A tandem pump's second section is driven through a floating coupling, and this gear takes that drive: 35 N·m at up to 3,000 rpm. Distances run outward from its gear faces. In front, the coupling's slot, 8.2 mm wide, is open from 26 to 38 mm, in a coupling 20.5 mm across; at both ends a bearing block seals against the gear face and its 18 mm bush reaches from 1 to 19 mm, and behind, a closed wall stands at 20 mm. It meshes at 31.4 mm centres with a 12-tooth gear of module 2.5, 20° and shift 0.3, 22 mm wide, in a 36.5 mm bore that the teeth seal against at 175 bar. The pump maker needs 3,000 a year.

Gear, journals and drive tang are one piece of 16MnCr5: turned, the tang milled, the teeth hobbed, then carburised and ground on the journals, gear faces and tips. Hardening moves all three by hundredths of a millimetre, and the tips have only 0.025 mm to spare. The tang's edges rub in the slot, so they need the hard case as much as the teeth do.

The tang is 8 mm thick, 0.2 mm free in the slot, and 17.5 mm across, so it passes through the bush. Shear is about 35,000 / (0.25 x 17.5 x 8²), near 125 MPa. It ends at 37.5 mm, 0.5 mm short of the slot's floor. Its flats begin at 22.5 mm with 2 mm root radii, which end before the slot's mouth at 26 mm, so the coupling never rides on them.

Tips of 36.45 mm run 0.025 mm from the bore. Journals of 17.95 mm have 0.05 mm of play. The rear one is 19.5 mm long and clears the wall.

CAD program (CadQuery, mm):

```python
"""Rear drive gear."""

from math import cos, degrees, pi, radians, sin, sqrt, tan
import cadquery as cq

MODULE, TEETH, SHIFT, PRESSURE_ANGLE = 2.5, 12, 0.3, 20
BACKLASH, ROOT_FILLET = 0.05, 1.0
REAR_GEAR = 22
BORE = MODULE * (TEETH + 2 + 2 * SHIFT)
TIP_D, ROOT_D = BORE - 0.05, BORE - 4.5 * MODULE
BLOCK_ROOM = 20
BUSH_BORE = 18
JOURNAL_D, JOURNAL_L = BUSH_BORE - 0.05, 19.5
UNDERCUT_R, UNDERCUT_W = 0.5, 2  # for the grinding wheel
CENTRE_D = 5
CENTRE_DEEP = CENTRE_D * cos(radians(30))  # 60 degree centre holes
TANG_D, TANG_W, TANG_L, TANG_R, TANG_GAP = 17.5, 8, 15, 2, 9
LEAD = 0.5  # lead-in chamfers
PLATE_T = 44
TAIL = BLOCK_ROOM + (PLATE_T - TANG_GAP) / 2  # from a drive gear to the end of its tang


def polar(r, angle):
    return (r * cos(radians(angle)), r * sin(radians(angle)))


def gear(width):
    """Involute teeth, the first on +x, cut as gaps from the tip circle."""
    alpha = radians(PRESSURE_ANGLE)
    base = MODULE * TEETH / 2 * cos(alpha)
    at_base = (pi / 2 + 2 * SHIFT * tan(alpha) - BACKLASH / MODULE) / TEETH + tan(alpha) - alpha
    flank = [(base / cos(a), degrees(at_base - tan(a) + a)) for a in map(radians, range(0, 43, 6))]
    near = [polar(r, angle) for r, angle in flank]
    far = [polar(r, 360 / TEETH - angle) for r, angle in reversed(flank)]
    foot = polar(ROOT_D / 2, degrees(at_base))
    far_foot = polar(ROOT_D / 2, 360 / TEETH - degrees(at_base))
    gap = (
        cq.Workplane("XY")
        .moveTo(*foot)
        .lineTo(*near[0])
        .spline(near[1:], includeCurrent=True)
        .lineTo(*far[0])
        .spline(far[1:], includeCurrent=True)
        .lineTo(*far_foot)
        .threePointArc(polar(ROOT_D / 2, 180 / TEETH), foot)
        .close()
        .extrude(-width)
        .edges("|Z")
        .sort(lambda e: e.Center().Length)[:2]
        .fillet(ROOT_FILLET)
    )
    body = cq.Workplane("XY").circle(TIP_D / 2).extrude(-width)
    for i in range(TEETH):
        body = body.cut(gap.rotate((0, 0, 0), (0, 0, 1), i * 360 / TEETH))
    return body


def shaft_end(kind):
    """Radius and distance from the gear's face, for a plain journal or one with a tang."""
    r = JOURNAL_D / 2
    if kind == "tang":
        return [(r, JOURNAL_L), (TANG_D / 2, JOURNAL_L + 2), (TANG_D / 2, TAIL - LEAD), (TANG_D / 2 - LEAD, TAIL)]
    return [(r, JOURNAL_L - LEAD), (r - LEAD, JOURNAL_L)]


def shaft(kind):
    """Shaft end standing on the XY plane, with its undercut and centre hole."""
    points = shaft_end(kind)
    end = points[-1][1]
    r, u = JOURNAL_D / 2, UNDERCUT_R
    d = u * sqrt(0.5)
    body = (
        cq.Workplane("XZ")
        .lineTo(r, 0)
        .threePointArc((r - d, u - d), (r - u, u))
        .lineTo(r - u, UNDERCUT_W - u)
        .threePointArc((r - d, UNDERCUT_W - u + d), (r, UNDERCUT_W))
        .polyline([*points, (CENTRE_D / 2, end), (0, end - CENTRE_DEEP)], includeCurrent=True)
        .close()
        .revolve(360, (0, 0), (0, 1))
    )
    if kind == "tang":
        plane = cq.Workplane("XZ", origin=(0, 0, end))
        sides = (
            plane.rarray(TANG_W + TANG_D, 1, 2, 1)
            .rect(TANG_D, 2 * TANG_L)
            .extrude(TANG_D, both=True)
            .edges("|Y")
            .fillet(TANG_R)
        )
        leads = plane.rarray(TANG_W, 1, 2, 1).polygon(4, 2 * LEAD).extrude(TANG_D, both=True)
        body = body.cut(sides).cut(leads)
    return body


width = REAR_GEAR
front = "tang"
rear = "plain"

result = (
    gear(width)
    .union(shaft(front))
    .union(shaft(rear).rotate((0, 0, 0), (1, 0, 0), 180).translate((0, 0, -width)))
)
```
